Pallets and boxes ride on two level steel decks, one over each side's wheels. This part keeps them from sliding and protects the paint.
- The right deck is 303 mm wide and 1,042 mm long. Measure from its rear inner corner.
- Square sockets of 30 mm stand along the outer edge, their inner faces 273 mm out, centred 23, 525 and 1,027 mm forward.
- One more socket stands at the front, centred 257 mm out and 1,027 mm forward.
- The left deck is the mirror image.
- Each deck carries up to 250 kg.
- Sun, rain, mud and a hose.
- 1,200 a year, for both sides together.

EPDM sheet, 3 mm thick, grips the load and stands sun and water. It is glued down, so it needs no holes in the deck.

Both faces of the sheet are plain. The left mat is therefore the right one turned over, and a single outline serves both decks. With 1,200 pieces a year from one outline, a steel-rule die pays, and each mat is one stroke.

The outline keeps 4 mm away from every socket, which leaves room for the weld at its foot and for a mat laid slightly askew. The middle socket gets a notch. The rear one and the front pair get cut-away corners, simpler to lay than closed holes. The mat stays 1 mm back from the deck's outer edge and from both ends, and lies flush with the inner edge.

CAD program (OpenSCAD, mm):

```openscad
// Wing mat. Notched round the stubs.

$fn = 96;

HULL_W = 780;
BODY_T = 3;
BODY_L = 1300;
BODY_W = 1380;
WING_KNEE = 258;
WING_X = HULL_W / 2 - BODY_T;
WING_W = BODY_W / 2 - WING_X;
MAT_T = 3;
RAIL = 30;
POST_X = BODY_W / 2 - RAIL / 2;
POST_PITCH = 502;
POST_Y = [for (k = [2, 1, 0]) BODY_L - RAIL / 2 - k * POST_PITCH];
FRONT_POST_X = POST_X - RAIL - 1;

length = BODY_L - WING_KNEE - 1;
edge = WING_W - 1;
first = POST_Y[0] - WING_KNEE;
middle = POST_Y[1] - WING_KNEE;
notch = WING_W - RAIL - 4;
corner = FRONT_POST_X - RAIL / 2 - WING_X - 4;
room = RAIL / 2 + 4;

linear_extrude(height = MAT_T)
    polygon([
        [0, 1], [notch, 1], [notch, first + room], [edge, first + room],
        [edge, middle - room], [notch, middle - room], [notch, middle + room], [edge, middle + room],
        [edge, length - RAIL - 3], [corner, length - RAIL - 3], [corner, length], [0, length]
    ]);
```
